Needed: the tube that guides the flat cotton wick of a small oil lamp, 2,000 a year. Heights are from the underside of the 1 mm thick disc that carries it.

- The wick is 7 x 3 mm. It must slide when pushed with a few newtons, and otherwise stay put by friction.
- The wick leaves the tube at 22.5 mm. The tube should also reach a little below the disc, into a 12 mm throat.
- A 1.5 mm wire with a pointed end swings in sideways through one broad face and bites the wick. It then carries the wick up and down, with the wire's centre between 5 and 11 mm.
- For its swing the wire needs a clear way 4 mm wide, centred on that face.
- The tube is joined to the disc for good, by heat if need be.
- The flame is just above; expect about 150 °C.
- There is no budget for piercing or drawing tools.

A folded strip gives a flat tube without a drawing tool. I use 0.5 mm C260 brass, cut by laser and folded round a mandrel. It is 8 x 4 mm outside, so the bore is 7 x 3 mm and the wick fits closely enough to hold itself.

The seam runs down the middle of the face that the wire enters. Each edge of the strip carries half the window, so the window is cut with the blank and nothing is pierced after folding. The seam's gap is 0.1 mm.

The window is 4.4 mm wide and 9 mm high, from 3.5 to 12.5 mm above the disc's underside. The wire itself sweeps from 4.25 to 11.75 mm, which leaves 0.75 mm at each end.

The outside corners are 1.7 mm, so the inside radius of 1.2 mm is over twice the wall and folds safely. The length of 23.5 mm puts 1 mm below the disc.

CAD program (CadQuery, mm):

```python
"""Wick tube. Folded from strip; the seam runs down its face, through the window.

z = 0 is the tube's lower end, 1 mm below the disc's underside. TUBE_Z and WINDOW_TOP
are heights from the surface the lamp stands on, 23.5 mm below the disc's underside.
"""

import cadquery as cq

TUBE_W, TUBE_B, TUBE_R, TUBE_WALL, TUBE_SEAM = 8, 4, 1.7, 0.5, 0.1
TUBE_Z = 22.5
TUBE_L = 23.5
WINDOW_W, WINDOW_TOP, WINDOW_H = 4.4, 36, 9

bore = (
    cq.Workplane("XY")
    .rect(TUBE_W - 2 * TUBE_WALL, TUBE_B - 2 * TUBE_WALL)
    .extrude(TUBE_L)
    .edges("|Z")
    .fillet(TUBE_R - TUBE_WALL)
)
seam = (
    cq.Workplane("XY")
    .center(0, -TUBE_B / 2)
    .rect(TUBE_SEAM, TUBE_B)
    .extrude(TUBE_L)
)
window = (
    cq.Workplane("XZ")
    .center(0, WINDOW_TOP - WINDOW_H / 2 - TUBE_Z)
    .rect(WINDOW_W, WINDOW_H)
    .extrude(TUBE_B)
)

result = (
    cq.Workplane("XY")
    .rect(TUBE_W, TUBE_B)
    .extrude(TUBE_L)
    .edges("|Z")
    .fillet(TUBE_R)
    .cut(bore)
    .cut(seam)
    .cut(window)
)
```
